Two frames of a roller steer about upright pins, one above the other. This part holds a pin's spherical bearing on the front frame. The frame is welded and cannot be machined afterwards.

- Datum: the pin's axis and the bearing's middle plane.
- Bearing: outer ring 62 mm across, 22 mm wide, to be held tight.
- Front wall: flat, 49.8 mm from the axis, 12.7 mm thick. M12 screws come through it at X = ±48 and ±82 in the middle plane, and reach 22 mm past its face.
- Rear frame: fork plates begin 18 mm above and below the middle plane. Its wall, also 49.8 mm from the axis, swings 30° each way.
- Loads, when craned: 31 kN across the pin; 17 kN along it, which pushes the bearing rings up. On rough ground they can also be pushed down, with less.
- Mud and water.
- 400 a year, the same part for both pins.

Since the frame can't be bored, the accurate bore must be in a loose part that is bolted on. It is cut from 31.75 mm S355 plate, then milled on its foot and bored in one setting. That thickness leaves 2.1 mm to each fork plate.

The bore is 61.97 mm for a press fit and stops 4.9 mm before the far face. The lip there, 56 mm inside, takes the axial load at the lower pin: 17,000 / (π x 62 x 4.9) = 18 MPa in shear. At the lower pin the part is turned over, so that its lip lies above the bearing; the upper part sits as drawn and holds the other way.

The head has a radius of 45 mm, so it clears the swinging wall by 4.8 mm and keeps 14 mm round the bearing. Across the bore, 31,000 / (2 x 14 x 31.75) = 35 MPa. The foot is 200 mm wide for the four M12 threads, 25 mm deep. It is 36 mm high, and its corners stay over 11 mm from the other wall at full lock.

The part in CadQuery (millimetres):

```python
"""Tongue, drawn as it sits at the upper pin, with its lip below the bearing. At the lower pin it is turned over."""

from math import acos, atan2, cos, hypot, radians, sin, tan
import cadquery as cq

T32 = 31.75
TIGHT, LEAD_IN = 0.03, 0.5  # TIGHT: interference of the bearing's seat (P7)
PITCH = {3: 0.5, 4: 0.7, 5: 0.8, 6: 1, 8: 1.25, 10: 1.5, 12: 1.75, 16: 2}
VEE_Y = 15
VEE_ANGLE = 15
VEE_FLAT = 130
LUG_R = 45
LUG_FOOT = (100, 36)
LUG_BOLTS, LUG_THREAD = (-82, -48, 48, 82), (12, 25)
BALL = (35, 62, 22, 35)
TONGUE_LIP = 6


def tand(angle):
    return tan(radians(angle))


WALL_Y = -VEE_Y - VEE_FLAT * tand(VEE_ANGLE)


def tapped(places, d, depth):
    """Blind tapped holes: the thread, three pitches of core hole and the drill's point."""
    core, deep = (d - PITCH[d]) / 2, depth + 3 * PITCH[d]
    hole = (
        cq.Workplane("XY")
        .polyline([(0, 0), (d / 2, 0), (d / 2, depth), (core, depth), (core, deep), (0, deep + core / tand(59))])
        .close()
        .revolve(360, (0, 0), (0, 1))
    )
    return [hole.translate(p) for p in places]


def pivot_blank(t):
    """A tongue or fork plate about z = 0. Each is finished loose and bolted to its wall."""
    half, high = LUG_FOOT
    shoulder = WALL_Y + high
    # where the flank from the shoulder touches the round head
    angle = atan2(shoulder, half) + acos(LUG_R / hypot(half, shoulder))
    x, y = LUG_R * cos(angle), LUG_R * sin(angle)
    return (
        cq.Workplane("XY")
        .workplane(offset=-t / 2)
        .moveTo(-half, WALL_Y)
        .lineTo(half, WALL_Y)
        .lineTo(half, shoulder)
        .lineTo(x, y)
        .threePointArc((0, LUG_R), (-x, y))
        .lineTo(-half, shoulder)
        .close()
        .extrude(t)
        .edges("|Z")
        .edges("<X or >X")
        .edges(">Y")
        .fillet(8)
    )


tongue = (
    pivot_blank(T32)
    .faces(">Z")
    .workplane(origin=(0, 0, 0))
    .cboreHole(BALL[1] - TONGUE_LIP, BALL[1] - TIGHT, T32 / 2 + BALL[2] / 2)
)
# the seat's mouth lies between the shoulders and the head in radius
tongue = tongue.faces(">Z").edges(cq.selectors.RadiusNthSelector(1)).chamfer(LEAD_IN)
for hole in tapped([(x, WALL_Y, 0) for x in LUG_BOLTS], *LUG_THREAD):
    tongue = tongue.cut(hole)

result = tongue
```
